Design the tilting mount for a 15 g board camera in a racing quadcopter. Datum: the tilt axis, which runs across the aircraft. Sizes in mm.

- Side walls, 1.5 thick, stand 32.5 apart. M2 screws pass through them on the axis and must clamp hard enough to hold the angle, many times over.
- The floor is 18 below the axis, the roof 17 above.
- Cameras are 26 or 32 square, screwed on from behind with M2 screws on a 22 or 28 square. Solder joints on the front stand up to 1.3 proud.
- The lens holder is 17 square with ears 26 across, and points forward.
- Travel is from level to 40° up, ended by the walls. Each wall has an upright edge 5.5 ahead of the axis, from 6 to 1 below it, and another 3.2 ahead, from 4 to 7 above it.
- 5,000 a year.

The part needs a flat frame, pivot threads and stops in one piece, and 5,000 a year carries a mould. I choose PA6-GF30, moulded along the lens axis. A slide at each side forms the clamping face, stop lug and insert hole.

The frame is 32.5 mm square and 2 mm thick. Its window passes the 17 mm holder and 26 mm ears. Corner pads 2.7 mm high hold the solder joints clear of the frame and of the pivot bosses, and their slots take both screw patterns. With a 1.6 mm board and screw heads, the lower rear corner swings at √(16² + 7.9²) = 17.8 mm, inside the 18 mm available.

The pivot bosses set the pads' height. These stand 3.2 − 2 = 1.2 mm behind the frame, in front of a 32 mm board, where a solder joint at the middle of a side edge can need 1.3 mm. Pads 1.5 mm high would clear the frame but leave only 0.3 mm at the bosses; at 2.7 mm they leave 1.5 mm.

Cheeks 3 mm thick hold M2 brass inserts. Their 2.8 mm holes grip a 3.2 mm knurl, with 1.8 mm of wall around. Set flush, the inserts bear on the side walls, so the screws do not pull on the nylon. The cheeks' inner faces have 1° of draft.

Each lug projects 1.3 mm. Its back meets the lower edge at level, its top corner the upper edge at 40°.

CAD program (CadQuery, mm):

```python
"""Camera carrier."""

import math
import cadquery as cq

M2_HOLE = 2.2
CAMERA_BAY = 32.5
NOTCH_LOW, NOTCH_HIGH = 67, 64.7  # the two upright edges of the front notch, which stop the carrier's lug
PIVOT_Y = 61.5
TILT_MAX = 40
CARRIER_T, CARRIER_EDGE = 2, CAMERA_BAY / 2
CAMERA_PATTERN = (22, 28)  # M2 corner screws of 26 and 32 mm board cameras
PAD_H, PAD_R = 2.7, CARRIER_EDGE - CAMERA_PATTERN[1] / 2  # the pads keep the board's solder joints off the frame and off the pivot bosses behind it
HOLDER_WINDOW, EAR_WINDOW, WINDOW_R = 18, 8, 1  # pass an M12 lens holder: a base of 17 square, and ears up to 26 across
CHEEK_T, CHEEK_HALF, CHEEK_DRAFT = 3, 8.5, 1
PIVOT_BOSS_R = 3.2
LUG_Y, LUG_T, LUG_OUT, LUG_LOW = NOTCH_LOW - PIVOT_Y, 2, 1.3, -5  # the stop lug swings in the side plate's front notch
INSERT_HOLE = 2.8


def pair(x, y):
    return [(-x, y), (x, y)]


def rounded_plate(width, height, radius):
    return cq.Workplane("XZ").rect(width, height).extrude(CARRIER_T).edges("|Y").fillet(radius)


near, far = (side / math.sqrt(2) for side in CAMERA_PATTERN)
inside, front = CARRIER_EDGE - CHEEK_T, LUG_Y + LUG_T
lean = front * math.tan(math.radians(CHEEK_DRAFT))
# Upright, the lug's back lies on the notch's lower edge; at full tilt its top corner meets the upper one.
lug_high = (LUG_Y * math.cos(math.radians(TILT_MAX)) - (NOTCH_HIGH - PIVOT_Y)) / math.sin(math.radians(TILT_MAX))

# cheeks
cheeks = (
    cq.Workplane("YZ")
    .polyline([(0, -CHEEK_HALF), (LUG_Y, LUG_LOW), (front, LUG_LOW), (front, lug_high), (LUG_Y, lug_high), (0, CHEEK_HALF)])
    .close()
    .extrude(CARRIER_EDGE, both=True)
    .union(cq.Workplane("YZ").circle(PIVOT_BOSS_R).extrude(CARRIER_EDGE, both=True))
)
between = (
    cq.Workplane("XY")
    .polyline([*pair(inside, -PIVOT_BOSS_R), (inside, 0), *reversed(pair(inside + lean, front)), (-inside, 0)])
    .close()
    .extrude(CHEEK_HALF, both=True)
)
cheeks = cheeks.cut(between)

# frame
frame = (
    rounded_plate(CAMERA_BAY, CAMERA_BAY, PAD_R)
    .cut(rounded_plate(HOLDER_WINDOW, HOLDER_WINDOW, WINDOW_R))
    .cut(rounded_plate(2 * inside, EAR_WINDOW, WINDOW_R))
)

# pads
pads = (
    cq.Workplane("XZ")
    .workplane(offset=CARRIER_T)
    .polarArray((near + far) / 2, 45, 360, 4)
    .slot2D(far - near + 2 * PAD_R, 2 * PAD_R)
    .extrude(PAD_H)
)
screw_slots = (
    cq.Workplane("XZ")
    .polarArray((near + far) / 2, 45, 360, 4)
    .slot2D(far - near + M2_HOLE, M2_HOLE)
    .extrude(CARRIER_T + PAD_H)
)

# stop lugs
lug = (
    cq.Workplane("YZ")
    .workplane(offset=CARRIER_EDGE)
    .moveTo(LUG_Y, LUG_LOW)
    .rect(LUG_T, lug_high - LUG_LOW, centered=False)
    .extrude(LUG_OUT)
)

insert_holes = cq.Workplane("YZ").circle(INSERT_HOLE / 2).extrude(CARRIER_EDGE, both=True)

result = (
    cheeks.union(frame)
    .union(pads)
    .cut(screw_slots)
    .union(lug)
    .union(lug.mirror("YZ"))
    .cut(insert_holes)
)
```
